Design the top closure of a stainless column that holds live parts in an explosive atmosphere. Fitters reach the drive inside through this opening, so it must come off and go back many times.

Datum: column's top face, depths downward.
- Column: outside 150, plain mouth of 143 to depth 2.7, thread M142 × 1.5 from there to 13, then clear to 16, bore 140 below.
- Test pressure 12 bar from inside.
- Flameproof thread: at least five turns and 8 mm engaged.
- Watertight against hosing, outdoors for years.
- At this height two lamp-sized pods stand to the left and right, 122 from the axis. They reach 60 ahead of the axis and 30 behind it. Only front and back are free for a tool.
- It may rise up to 60 above the column.
- 100 a year.

Pressure lifts the cap with 1.2 × π/4 × 143² = 19.3 kN. The thread has 10.3 mm engaged, nearly seven turns, and bears this at about 8 MPa. The crown is the weaker place. It is 7 mm thick over a bore of 129, and as a loosely held disc it sees 1.24 × 1.2 × 64.5²/7² = 126 MPa. 304 yields above 200.

The same steel as the column keeps corrosion out of the joint. Stainless threads can seize on each other, so they take non-setting grease.

Behind the shoulder the thread is relieved to 139.8 over 2.7 mm. A 2 mm O-ring lies there and is squeezed 20 % in the column's plain mouth, ahead of the thread.

The cap is turned, flush with the column, and stands 35 mm above it. Two blind holes, 8 wide and 5 deep, take a hook spanner. They are drawn facing backward, but the thread's start decides where they stop. They lie 60° apart, and seen from the axis a pod covers only 40°, so where one hole would bring the handle against a pod, the other brings it clear. They leave 5.5 mm of wall.

The part in build123d (millimetres):

```python
"""Column cap. The column's top face lies at z = 953, Z points up and +Y to the back."""

import math
from build123d import *

LEAD = 0.5  # lead-in chamfer
RING_GROOVE = (2.7, 1.6)
RELIEF = RING_GROOVE[0]  # behind a fine thread; it holds the cap's O-ring
COLUMN_D = 150
CAP_Z = 953
COLUMN_TOP = 988
COLUMN_M = 142
CROWN_T, CAP_HOOKS, HOOK_HOLE = 7, (60, 120), (8, 5)  # the cap's top; blind holes for a hook spanner
THREAD_L = 15
HIGH = (Align.CENTER, Align.CENTER, Align.MAX)
Z = Vector(0, 0, 1)


def polar(r, angle):
    return r * math.cos(math.radians(angle)), r * math.sin(math.radians(angle))


def outline(corners, plane=Plane.XY):
    """A sketch through (x, y) corners; a third number rounds that corner."""
    spots, path = [Vector(c[0], c[1]) for c in corners], []
    for k, (corner, spot) in enumerate(zip(corners, spots)):
        back, ahead = (spots[k - 1] - spot).normalized(), (spots[(k + 1) % len(spots)] - spot).normalized()
        r, angle = (*corner, 0)[2], math.radians(back.get_angle(ahead)) / 2
        reach, sag = r / math.tan(angle), r / math.sin(angle) - r
        path.append((spot + back * reach, spot + (back + ahead).normalized() * sag, spot + ahead * reach) if r else (spot,))
    with BuildSketch(plane) as sketch:
        with BuildLine():
            for before, bend in zip(path[-1:] + path, path):
                Line(before[-1], bend[0])
                if len(bend) == 3:
                    ThreePointArc(*bend)
        make_face()
    return sketch.sketch


def half(*corners):
    """Half the section of a round piece, from (diameter, z) corners; a third number chamfers that corner."""
    spots, path = [Vector(c[0] / 2, c[1]) for c in corners], []
    for k, (corner, spot) in enumerate(zip(corners, spots)):
        path += [spot + (other - spot).normalized() * corner[2] for other in (spots[k - 1], spots[(k + 1) % len(spots)])] if len(corner) > 2 else [spot]
    return outline([(p.X, p.Y) for p in path], Plane.XZ)


def holes(face, spots, d, depth):
    """Holes into a face, against its normal."""
    with Locations(face), Locations(*spots):
        Cylinder(d / 2, depth, align=HIGH, mode=Mode.SUBTRACT)


def radial(r, angle, z):
    """The face that touches a cylinder about Z."""
    return Plane((*polar(r, angle), z), x_dir=Z, z_dir=(*polar(1, angle), 0))


def hook_holes(d, angles, z, size):
    """Blind holes in the side of a threaded cover, for the pin of a hook spanner."""
    for angle in angles:
        holes(radial(d / 2, angle, z), [(0, 0)], *size)


def male_thread(m, shoulder, way, long=THREAD_L):
    """Corners of a fine thread, from the relief at its shoulder to its tip."""
    return [(m - 2.2, shoulder), (m - 2.2, shoulder + way * RELIEF), (m, shoulder + way * RELIEF), (m, shoulder + way * long, 1)]


with BuildPart() as part:
    revolve(half((0, COLUMN_TOP), (COLUMN_D, COLUMN_TOP, 1.5), (COLUMN_D, CAP_Z, LEAD), *male_thread(COLUMN_M, CAP_Z, -1), (129, CAP_Z - THREAD_L),
                 (129, COLUMN_TOP - CROWN_T), (0, COLUMN_TOP - CROWN_T)), Axis.Z)
    hook_holes(COLUMN_D, CAP_HOOKS, (CAP_Z + COLUMN_TOP) / 2, HOOK_HOLE)

result = part.part
```
